Two beams cross the body of a drone and take the lift of its removable wings. Please design one beam for both places.

From the aircraft's middle, the beam may reach 618 mm to each side, where the wing's root follows after a 2 mm gap. There a 14 mm steel pin on the wing enters the beam's end along its axis, 16 mm deep, and needs a receiver inside. A flat plywood frame, 6 mm thick, stands against the beam's rear face, is glued to it from side to side of the body, and carries it. The frame reaches the body's sides at 316 mm for the front beam and about 200 mm for the rear one. The openings in the sides are 42 mm fore and aft and 62 mm high.

At 4 g the front beam gets 2.7 kN upward at each end, and the rear one 1.5 kN. We need 24 a year.

Each end is a cantilever outside the body. At the front, 2.7 kN acts about 297 mm beyond the side, which makes 0.8 kN m. A 30 x 50 mm box with 1.5 mm walls has a section modulus of 3,160 mm³, so it sees about 250 MPa, half the yield of 7075-T6. The rear beam has a longer arm but less load, and stays below that.

Box section is bought as bar, so the beam is sawn to 1,236 mm, drilled and anodised. Standing on edge, it passes the openings with 6 mm all round, and its open ends take a receiver for the pin.

Two M8 bolts, 130 mm each side of the middle, hold it to the frame together with the glue. They don't replace the glue, which takes the load out at the body's sides: on the bolts alone the front arm would grow to 483 mm, and the stress to about 410 MPa. A bolt through both walls would crush the box. So the front wall has 15 mm holes that let the head in, and the head bears on the rear wall, which has 9 mm holes.

The part in build123d (millimetres):

```python
"""Cross beam."""

from functools import cache
from build123d import *

CLEAR = {3: 3.4, 4: 4.5, 6: 6.6, 8: 9, 12: 13}  # clearance holes, by thread
BEAM = (30, 50, 1.5)
BEAM_BOLT_X, BEAM_HOLES = 130, ((1, CLEAR[8]), (-1, 15))  # the head passes the front wall, and bears on the rear one
ROOT_X = 620
ROOT_GAP = 2


def bore(place, d, depth):
    """A hole down the -z of a place, in a part."""
    with Locations(place):
        Cylinder(d / 2, depth, align=DOWN, mode=Mode.SUBTRACT)


def facing(point, way, x=None):
    """The place whose z points that way."""
    return (Plane(Vector(point), Vector(x), Vector(way)) if x else Plane(Vector(point), z_dir=Vector(way))).location


DOWN = (Align.CENTER, Align.CENTER, Align.MAX)
Y = Vector(0, 1, 0)
SIDES = (1, -1)  # left, right


@cache
def make_cross_beam():
    depth, height, wall = BEAM
    with BuildPart() as beam:
        with BuildSketch(Plane.YZ):
            Rectangle(depth, height)
            Rectangle(depth - 2 * wall, height - 2 * wall, mode=Mode.SUBTRACT)
        extrude(amount=ROOT_X - ROOT_GAP, both=True)
        for side in SIDES:
            for way, d in BEAM_HOLES:
                bore(facing((side * BEAM_BOLT_X, way * depth / 2, 0), Y * way), d, wall)
    return beam.part


result = make_cross_beam()
```
